The cap joins the turning parts of a drone's open motor: shaft, magnet ring and propeller. Heights count from the motor's foot. The shaft's 8.03 mm seat is pressed in above a 10.4 mm collar whose top is at 49 mm. The steel ring, 78 mm outside and 75.6 mm inside, ends at 43 mm, and a magnet spacer fills it up to 38 mm. The propeller's hub, 34 mm across, sits at 67 mm and is driven by three 3 x 10 mm pins on a 10.5 mm radius, standing 4 mm proud. Still windings reach 41.5 mm high and 33.7 mm out, and a fixed tube 22 mm across reaches 45 mm. The cap passes 1.5 N m at 6,600 rpm and must let cooling air through. It is made 1,500 times a year.

Running true matters most at 6,600 rpm, so I turn the cap from aluminium 7075-T6 bar, then mill the vents and drill the pin holes.

A boss 18 mm high, and 27 mm across at the top, gives the shaft a long seat and surrounds the pins, which sit 6 mm deep. At the rim, a 5 mm spigot of 75.69 mm presses into the ring with 0.09 mm of interference. Aluminium grows more than steel, so heat tightens this fit.

The ceiling at 49 mm rests on the shaft's collar and clears the fixed tube by 4 mm. Inside the rim, a 73.8 mm bore passes 3.2 mm outside the windings.

Between boss and rim stand twelve spokes, 2.2 mm wide, with open vents between them. They deepen from 3 mm at the rim to 6 mm near the boss, where bending from the heavy ring is greatest. The torque alone puts only 1.5 / (12 x 0.036) = 3.5 N on each spoke's outer end.

The model, in CadQuery:

```python
"""Bell cap."""

import math
import cadquery as cq

BELL_D = 78
BELL_TOP = 52
SEAT_Z = 67
SEAT_D = 27
RING_BORE, RING_TOP, SPIGOT_L, RING_PRESS = 75.6, 43, 5, 0.09
CAP_BORE, CAP_CEILING = 73.8, 49
CAP_SHOULDER = [(13.5, 58), (16, 55), (36, BELL_TOP)]
VENTS, VENT_IN, VENT_OUT, VENT_SPOKE, VENT_CORNER = 12, 15.5, 36, 2.2, 1.8
BEARING_BORE = 8
PIN_D = 3
PIN_R = 10.5
PIN_SUNK = 6
PIN_LEAD = 0.3


def turned(point, angle):
    c, s = math.cos(math.radians(angle)), math.sin(math.radians(angle))
    return (point[0] * c - point[1] * s, point[0] * s + point[1] * c, *point[2:])


def spoked_window(inner, outer, count, spoke, corner, height):
    """One of count windows between spokes of even width, lying about +x."""
    half = 180 / count
    at_inner = half - math.degrees(math.asin(spoke / 2 / inner))
    at_outer = half - math.degrees(math.asin(spoke / 2 / outer))
    return (
        cq.Workplane("XY")
        .moveTo(*turned((inner, 0), -at_inner))
        .lineTo(*turned((outer, 0), -at_outer))
        .threePointArc((outer, 0), turned((outer, 0), at_outer))
        .lineTo(*turned((inner, 0), at_inner))
        .threePointArc((inner, 0), turned((inner, 0), -at_inner))
        .close()
        .extrude(height)
        .edges("|Z")
        .fillet(corner)
    )


SPIGOT_Z, SPIGOT_R = RING_TOP - SPIGOT_L, (RING_BORE + RING_PRESS) / 2
CAP_TOP = [(SEAT_D / 2, SEAT_Z), *CAP_SHOULDER, (BELL_D / 2 - 1, BELL_TOP), (BELL_D / 2, BELL_TOP - 1)]
CAP_SPIGOT = [(BELL_D / 2, RING_TOP), (SPIGOT_R, RING_TOP), (SPIGOT_R, SPIGOT_Z + 0.6), (SPIGOT_R - 0.3, SPIGOT_Z)]
CAP_INSIDE = [(CAP_BORE / 2, SPIGOT_Z), (CAP_BORE / 2, CAP_CEILING - 0.5), (CAP_BORE / 2 - 0.5, CAP_CEILING), (BEARING_BORE / 2 + 0.3, CAP_CEILING), (BEARING_BORE / 2, CAP_CEILING + 0.3)]
PINS = [turned((PIN_R, 0), angle) for angle in (0, 120, 240)]


def cap_vent():
    window = spoked_window(VENT_IN, VENT_OUT, VENTS, VENT_SPOKE, VENT_CORNER, SEAT_Z - CAP_CEILING)
    return window.translate((0, 0, CAP_CEILING))


cap = (
    cq.Workplane("XZ")
    .polyline([(BEARING_BORE / 2, SEAT_Z), *CAP_TOP, *CAP_SPIGOT, *CAP_INSIDE])
    .close()
    .revolve(360, (0, 0, 0), (0, 1, 0))
)

vent = cap_vent()
for i in range(VENTS):
    cap = cap.cut(vent.rotate((0, 0, 0), (0, 0, 1), i * 360 / VENTS))

cap = (
    cap.copyWorkplane(cq.Workplane("XY", origin=(0, 0, SEAT_Z)))
    .pushPoints(PINS)
    .cskHole(PIN_D, PIN_D + 2 * PIN_LEAD, 90, PIN_SUNK)
)

result = cap
```
